Four suction cups of a 400 kg glass lifter slide along this part, which turns by hand through 90° and is locked at both ends of that turn.

Datum: its middle; the glass is in front.
- Two sleeves, bore 51 mm, 130 mm long, centred 623 mm either side.
- Lock: a 12 mm pin crosses each sleeve horizontally, at 630 mm.
- Stop: an M8 screw stands on top at 672 mm when the cups face forward.
- Cup carriers are 88 mm wide. Their middles slide from 732 to 936 mm on each side, and anywhere within 502 mm between the sleeves. Each has a key 6 mm wide that projects 2.5 mm toward the axis from the glass side.
- End caps grip the last 95 mm.
- A clip 12 mm wide is drawn tight round the tube 0.3 mm from each sleeve's inner end, and stops the inner carriers.
- Load: 981 N and 67 N m of twist per cup; one pin may take all 267 N m.
- Splashed water, and sliding steel.
- 150 a year.

The outer carriers end at 936 + 44 = 980 mm. With 95 mm for the cap, half the length is 1,075 mm, so the tube is sawn at 2,150 mm.

It is S355, 50 × 5 mm. The worst bending comes from two cups side by side in the middle: 981 N × 471 mm = 462 N m, or about 70 MPa with the keyway taken off. The pin bears on the 5 mm wall with 267 / 0.045 = 5.9 kN, or 99 MPa.

Keyways 6.4 mm wide and 3 mm deep are milled along the glass side. They leave 2 mm of wall, and stop near the sleeves' ends so that the tube is whole at the pins. There, two 12.5 mm holes cross at right angles, one for each locked position. An M8 thread on top takes each stop screw.

The ends are chamfered by 1.5 mm to lead into sleeves and caps. The tube is galvanised, since sliding carriers would soon wear paint off.

The part in FreeCAD (millimetres):

```python
"""Carrier tube."""

import FreeCAD as App
import Part
from FreeCAD import Vector

TUBE_D, TUBE_WALL, TUBE_L, TUBE_EDGE = 50, 5, 2150, 1.5
LOCK_X, LOCK_WAYS = 630, ((0, -1, 0), (0, 0, -1))
LOCK_HOLE = 12.5
STOP_X = 672
KEYWAY_W = 6.4
KEYWAY_DEPTH = 3
CAP_L, CAP_FLOOR = 105, 10
CLIP_W = 12
SLEEVE_L = 130
SLEEVE_X = 623
PLATE_W = 88
CLIP_X = SLEEVE_X - SLEEVE_L / 2 - CLIP_W / 2 - 0.3
INNER_END = CLIP_X - CLIP_W / 2 - PLATE_W / 2                   # the middle of a carrier at the ends of its travel
OUTER_START, OUTER_END = SLEEVE_X + (SLEEVE_L + PLATE_W) / 2, TUBE_L / 2 + CAP_FLOOR - CAP_L - PLATE_W / 2
KEYWAYS = [(start - PLATE_W / 2, end + PLATE_W / 2)             # from centre to centre of their round ends; the outer ones reach 3.2 mm into the sleeves, well short of the pins
           for start, end in ((-OUTER_END, -OUTER_START), (-INNER_END, INNER_END), (OUTER_START, OUTER_END))]


def keyway(start, end):
    y, r = TUBE_D / 2 - KEYWAY_DEPTH, KEYWAY_W / 2
    a, b = Vector(start, y, -r), Vector(end, y, -r)
    c, d = Vector(end, y, r), Vector(start, y, r)
    outline = Part.Wire([
        Part.LineSegment(a, b).toShape(),
        Part.Arc(b, Vector(end + r, y, 0), c).toShape(),
        Part.LineSegment(c, d).toShape(),
        Part.Arc(d, Vector(start - r, y, 0), a).toShape(),
    ])
    return Part.Face(outline).extrude(Vector(0, TUBE_WALL, 0))


tube_start, along = Vector(-TUBE_L / 2, 0, 0), Vector(1, 0, 0)
tube = Part.makeCylinder(TUBE_D / 2, TUBE_L, tube_start, along)
tube = tube.cut(Part.makeCylinder(TUBE_D / 2 - TUBE_WALL, TUBE_L, tube_start, along))
rims = [e for e in tube.Edges
        if isinstance(e.Curve, Part.Circle) and e.Curve.Radius > TUBE_D / 2 - TUBE_WALL / 2]
tube = tube.makeChamfer(TUBE_EDGE, rims)

cuts = [keyway(start, end) for start, end in KEYWAYS]
for x in (-LOCK_X, LOCK_X):
    for way in LOCK_WAYS:
        axis = Vector(*way)
        cuts.append(Part.makeCylinder(LOCK_HOLE / 2, 2 * TUBE_D, Vector(x, 0, 0) - axis * TUBE_D, axis))
for x in (-STOP_X, STOP_X):
    cuts.append(Part.makeCylinder(8 / 2, TUBE_D, Vector(x, 0, 0)))         # M8
for tool in cuts:
    tube = tube.cut(tool)

result = tube.removeSplitter()
Part.show(result)
```
